A robotic mower's cutter motor hangs its spinning disc below the floor. This flange joins motor to floor and shields the shaft. Datum: motor axis; z=0 at the motor's face, level with the floor's seat; z up, mm.

- Motor: Ø42, with a Ø17 pilot down to z=−3.5 and three M3 holes on Ø29.
- Floor: Ø44 opening; three Ø3.9 screws on Ø61, each 30° anticlockwise of an M3 screw, seen from above. The recess round the seat is Ø76.
- A foam seal, Ø36 to Ø72 and 3 thick, lies on top and needs squeezing to 2. It has Ø7.4 holes at the floor's screws.
- The turning carrier below: Ø15 up to z=−4.5, Ø18 under z=−9. The disc's sleeve, Ø27, rises to z=−9.
- A stone pushes 170 N, 80 below the motor's face.
- Grass must not wind onto the shaft. 100,000 a year.

The stone's moment, 170 × 0.08 = 13.6 N m, passes from the inner screws to the outer ones through this flange. Tipping about the inner land, the worst M3 screw sees about 480 N. I choose PA6-GF30 for stiffness, with a 3.2 mm plate, a rim lip and three radial ribs.

Foam cannot set a motor's position. Two ring lands and a collar round each of the six screws therefore stand 2 mm high and bear directly on motor and floor. They fix the seal's squeeze and keep the screws tight.

The 17.2 mm bore centres on the motor's pilot. Below it a collar reaches down to z=−7.5, leaving just over 1 mm round the 15 mm neck and ending 1.5 mm above the wider shoulder. Grass has to turn a corner to reach the shaft.

The sleeve's top also stays 1.5 mm clear of the collar. Everything draws along the axis, so the mould needs no slides.

The part in CadQuery (millimetres):

```python
"""Cutter housing. The cutting module's flange, z = 0 under its gasket; a collar round the carrier keeps grass off the shaft"""

import math
import cadquery as cq

CLEAR_39 = 4.4
GASKET_GAP = 2
SPACER_D = 7
CUTTER_PCD = 29
MODULE_R, MODULE_PCD, MODULE_WALL, MODULE_LIP = 37.7, 61, 3.2, 2.3
CUTTER_GASKET = (36, 72)  # bore and outside


def around(radius, count, first=0):
    return [(radius * math.cos(a), radius * math.sin(a)) for a in (math.radians(first + 360 * k / count) for k in range(count))]


def posts(points, root, tip, d):
    """Round posts or holes that are d across."""
    return cq.Workplane("XY", origin=(0, 0, root)).pushPoints(points).circle(d / 2).extrude(tip - root)


def rib(x0, x1, width, root, tip, draft):
    """A rib of that plan at its tip, which thickens to its root."""
    more = abs(tip - root) * math.tan(math.radians(draft))
    return (
        cq.Workplane("XY", origin=((x0 + x1) / 2, 0, root))
        .rect(x1 - x0 + 2 * more, width + 2 * more)
        .extrude(tip - root, taper=draft)
    )


CUTTER_SCREWS = around(CUTTER_PCD / 2, 3)
MODULE_SCREWS = around(MODULE_PCD / 2, 3, 30)


def sleeve(bore, outside, start, end):
    return cq.Workplane("XY", origin=(0, 0, start)).circle(outside / 2).circle(bore / 2).extrude(end - start)


low = -MODULE_WALL - MODULE_LIP
housing = (
    cq.Workplane("XZ")
    .polyline([
        (8.6, 0),
        (MODULE_R - 0.5, 0),
        (MODULE_R, -0.5),
        (MODULE_R - 0.1, low),
        (MODULE_R - 2, low),
        (MODULE_R - 2.1, -MODULE_WALL),
        (10.8, -MODULE_WALL),
        (10.7, low),
        (8.7, low),
    ])
    .close()
    .revolve(360, (0, 0, 0), (0, 1, 0))
)

# two lands, and a collar round each screw, bear on the motor and the chassis, and leave the gasket its recess
housing = (
    housing
    .union(sleeve(17.2, 24, 0, GASKET_GAP))
    .union(sleeve(CUTTER_GASKET[1] + 0.2, 2 * MODULE_R - 1, 0, GASKET_GAP))
    .union(posts(CUTTER_SCREWS, 0, GASKET_GAP, 6.4))
    .union(posts(MODULE_SCREWS, 0, GASKET_GAP, SPACER_D))
)

spoke = rib(10, MODULE_R - 1, 1.8, -1, low + 0.5, 1)
for k in range(3):
    housing = housing.union(spoke.rotate((0, 0, 0), (0, 0, 1), 60 + 120 * k))

housing = (
    housing
    .cut(posts(CUTTER_SCREWS, GASKET_GAP, low, 3.4))
    .cut(posts(MODULE_SCREWS, GASKET_GAP, low, CLEAR_39))
)

result = housing
```
